Closing the rear of a servo motor, this part holds the rear bearing and the encoder, at up to 100 °C and against water jets; 60,000 are needed a year. With z from the motor's mounting face, it meets the housing at z = 76 (bore 55, its mouth counterbored 57.8 across and 0.78 deep for a 1 mm O-ring; M3 threads at x 16.6, y 26.8 and quarter turns; four flats 38.4 wide and 60 apart, corner channels R29.75) and the encoder cover at 81.5 (bore 52 to z = 87.5; M3 screws at −16.2, 26.3 and quarter turns). A steel bearing sleeve 31.05 across ends at z = 85 round a 12 mm shaft, with 69 N across and 100 N rearward; the encoder base has a 20.06 bore and rests at z = 87 on three M2 screws at radius 19.4, the first at 0°, while four 1.3 mm wires enter at the top near z = 73, one of them to an M3 earth lug.

Four seats have to share one axis, so I make one A380 die casting and turn it from both sides. A 54.96 spigot centres it in the housing, and the flat face round it squeezes the housing's O-ring by 0.22. A 51.96 spigot centres the cover, with a groove 1.4 wide and 0.78 deep for a 1 mm O-ring. The encoder gets a 19.96 pilot, 1 high.

The sleeve presses into a 31 seat from z = 78 to 85. The web behind it stops the sleeve and takes the spring; its 13 bore clears the shaft.

Solid metal round the hub would be thick and porous, so I core six pockets, 5.5 deep, with 3° of draft. The six ribs between them are 5.5 wide. Three take the M2 threads, and a fourth takes the earth thread at x = −20.5, so all of these stay blind. The plate between housing and cover is 5.5 thick, which gives the cover's screws their thread. A notch about 14 wide and 2 deep in the front spigot lets the wires in.

The model, in CadQuery:

```python
"""Rear bracket."""

import math
import cadquery as cq

SIDE = 60
HALF = SIDE / 2
HOUSING_END = 76
BRACKET_END = 81.5
FLAT_W, FLANK_LEAN, CHANNEL_R = 38.4, 3, 29.75
FLAT_CORNER, CHANNEL_CORNER = 2.5, 0.8
BRACKET_DRAFT = 1
CORE_DRAFT = 3
CAST_CORNER = 0.8
SEAM = 0.25
BRACKET_SCREW, COVER_SCREW = (16.6, 26.8), (-16.2, 26.3)  # each repeats at quarter turns
M3_CLEAR = 3.4
PITCH = {2: 0.4, 2.5: 0.45, 3: 0.5, 4: 0.7}
LEAD_IN = 0.4
SPIGOT_PLAY = 0.04
GROOVE_W = 1.4
GROOVE_DEPTH = 0.78
BORE_D = 55
PHASE_R = 20.5
REAR_BEARING, REAR_Z = (12, 28, 8), 76
LINING_SEAT_D = 31
REAR_HUB_Z, WAVE_GAP, WEB_BORE = 78, 1, 13
WEB_Z = REAR_Z + REAR_BEARING[2] + WAVE_GAP
SPIGOT_Z, SPIGOT_ID, WIRE_NOTCH = 72.2, 50.6, (14, 2)
COVER_BORE_D = 52
REAR_GROOVE_Z = 84.8
REAR_POCKET = (17.5, 23.5, 83.5)
REAR_RIBS = (6, 5.5)  # count, width
EARTH_AT = (-20.5, 0)
EARTH_THREAD = (3, 5.5, 7)
ENCODER_Z = 87
ENCODER_PILOT_D = 20
ENCODER_PILOT_H = 1
POST_R = 19.4
POST_THREAD = (2, 5.5, 7)


def slope(degrees):
    return math.tan(math.radians(degrees))


def polar(radius, degrees):
    return radius * math.cos(math.radians(degrees)), radius * math.sin(math.radians(degrees))


def quarters(x, y):
    return [(x, y), (-y, x), (-x, -y), (y, -x)]


POSTS = [polar(POST_R, 120 * k) for k in range(3)]


def half_section(*points):
    """A closed outline of (radius, z) points, to be revolved about z."""
    return cq.Workplane("XZ").polyline(points).close()


def tapped_hole(size, thread_depth, drill_depth):
    """A blind thread with its drilled end, from z = 0 downward."""
    drill = (size - PITCH[size]) / 2
    return half_section(
        (0, 0), (size / 2, 0), (size / 2, -thread_depth), (drill, -thread_depth), (drill, -drill_depth),
        (0, -drill_depth - drill * slope(20)),
    ).revolve(360, (0, 0, 0), (0, 1, 0))


def body_outline(z):
    """Four flats on a round core, which leave a channel at each corner."""
    cos, sin = polar(1, FLANK_LEAN)
    flank = FLAT_W / 2 * cos + HALF * sin  # the flank's distance from the axis

    # the rounded corner between flat and flank
    corner_y = HALF - FLAT_CORNER
    corner_x = (flank - FLAT_CORNER - corner_y * sin) / cos
    flat_end = (corner_x, HALF)
    flank_top = (corner_x + FLAT_CORNER * cos, corner_y + FLAT_CORNER * sin)

    # the rounded corner between flank and core
    reach = CHANNEL_R + CHANNEL_CORNER
    away = flank + CHANNEL_CORNER
    along = math.sqrt(reach**2 - away**2)
    flank_root = (flank * cos - along * sin, flank * sin + along * cos)
    core_end = (
        (away * cos - along * sin) * CHANNEL_R / reach,
        (away * sin + along * cos) * CHANNEL_R / reach,
    )

    side = [core_end, flank_root, flank_top, flat_end]
    channel = [(y, x) for x, y in reversed(side)] + side

    outline = cq.Workplane("XY", origin=(0, 0, z)).moveTo(*quarters(*flat_end)[3])
    for k in range(4):
        a, b, c, d, e, f, g, h = [quarters(*point)[k] for point in channel]
        outline = (
            outline.lineTo(*a)
            .tangentArcPoint(b, relative=False)
            .lineTo(*c)
            .tangentArcPoint(d, relative=False)
            .tangentArcPoint(e, relative=False)
            .tangentArcPoint(f, relative=False)
            .lineTo(*g)
            .tangentArcPoint(h, relative=False)
        )
    return outline.close()


def rear_pockets():
    """The cored pockets between a bearing hub, its ribs and the wall."""
    inner, outer, floor = REAR_POCKET
    count, width = REAR_RIBS
    mouth = REAR_HUB_Z - 1
    plan = (
        cq.Sketch()
        .circle(outer)
        .circle(inner, mode="s")
        .parray((inner + outer) / 2, 0, 360, count)
        .rect(outer - inner + 2, width, mode="s")
        .reset()
        .vertices()
        .fillet(1.5)
        .reset()
    )
    return (
        cq.Workplane("XY", origin=(0, 0, mouth))
        .placeSketch(plan)
        .extrude(floor - mouth, taper=CORE_DRAFT)
        .faces(">Z")
        .edges()
        .fillet(0.8)
    )


def bracket_plate():
    return (
        body_outline(HOUSING_END)
        .extrude(BRACKET_END - HOUSING_END, taper=BRACKET_DRAFT)
        .faces(">Z")
        .edges()
        .chamfer(SEAM)
    )


def wire_notch():
    """Cored in the bracket's spigot, where the power lead's cores come in."""
    width, depth = WIRE_NOTCH
    bottom = (width + 1) / 2
    top = bottom - (depth + 1) / slope(80)
    return (
        cq.Workplane("XZ", origin=(0, HALF, 0))
        .polyline([(-bottom, SPIGOT_Z - 1), (bottom, SPIGOT_Z - 1), (top, SPIGOT_Z + depth), (-top, SPIGOT_Z + depth)])
        .close()
        .extrude(HALF - PHASE_R)
        .edges("|Y and >Z")
        .fillet(CAST_CORNER)
    )


def groove(radius, z):
    """The four corners of an O-ring groove in a spigot, from front to rear."""
    return [(radius, z - GROOVE_W / 2), (radius - GROOVE_DEPTH, z - GROOVE_W / 2), (radius - GROOVE_DEPTH, z + GROOVE_W / 2), (radius, z + GROOVE_W / 2)]


front, rear = (BORE_D - SPIGOT_PLAY) / 2, (COVER_BORE_D - SPIGOT_PLAY) / 2
seat, pilot, top = LINING_SEAT_D / 2, (ENCODER_PILOT_D - SPIGOT_PLAY) / 2, ENCODER_Z + ENCODER_PILOT_H

# a plain spigot for the housing, one with an O-ring groove for the cover, and the encoder's pilot
spigots = half_section(
    (0, SPIGOT_Z), (front - 0.3, SPIGOT_Z), (front, SPIGOT_Z + 0.3), (front, HOUSING_END),
    (rear, HOUSING_END), *groove(rear, REAR_GROOVE_Z), (rear, ENCODER_Z - LEAD_IN), (rear - LEAD_IN, ENCODER_Z),
    (pilot, ENCODER_Z), (pilot, top - 0.3), (pilot - 0.3, top), (0, top),
).revolve(360, (0, 0, 0), (0, 1, 0))

# room for the wires, and the seat of the bearing sleeve
room = half_section(
    (0, SPIGOT_Z), (SPIGOT_ID / 2 + LEAD_IN, SPIGOT_Z), (SPIGOT_ID / 2, SPIGOT_Z + LEAD_IN), (SPIGOT_ID / 2, REAR_HUB_Z),
    (seat + LEAD_IN, REAR_HUB_Z), (seat, REAR_HUB_Z + LEAD_IN), (seat, WEB_Z), (WEB_BORE / 2, WEB_Z), (WEB_BORE / 2, top), (0, top),
).revolve(360, (0, 0, 0), (0, 1, 0))

bracket = bracket_plate().union(spigots).cut(room).cut(rear_pockets()).cut(wire_notch())

for screw, diameter in ((BRACKET_SCREW, M3_CLEAR), (COVER_SCREW, 3)):
    bracket = bracket.cut(
        cq.Workplane("XY", origin=(0, 0, HOUSING_END))
        .pushPoints(quarters(*screw))
        .circle(diameter / 2)
        .extrude(BRACKET_END - HOUSING_END)
    )

for x, y in POSTS:
    bracket = bracket.cut(tapped_hole(*POST_THREAD).translate((x, y, ENCODER_Z)))

earth = tapped_hole(*EARTH_THREAD).rotate((0, 0, 0), (1, 0, 0), 180)
bracket = bracket.cut(earth.translate((*EARTH_AT, REAR_HUB_Z)))

result = bracket
```
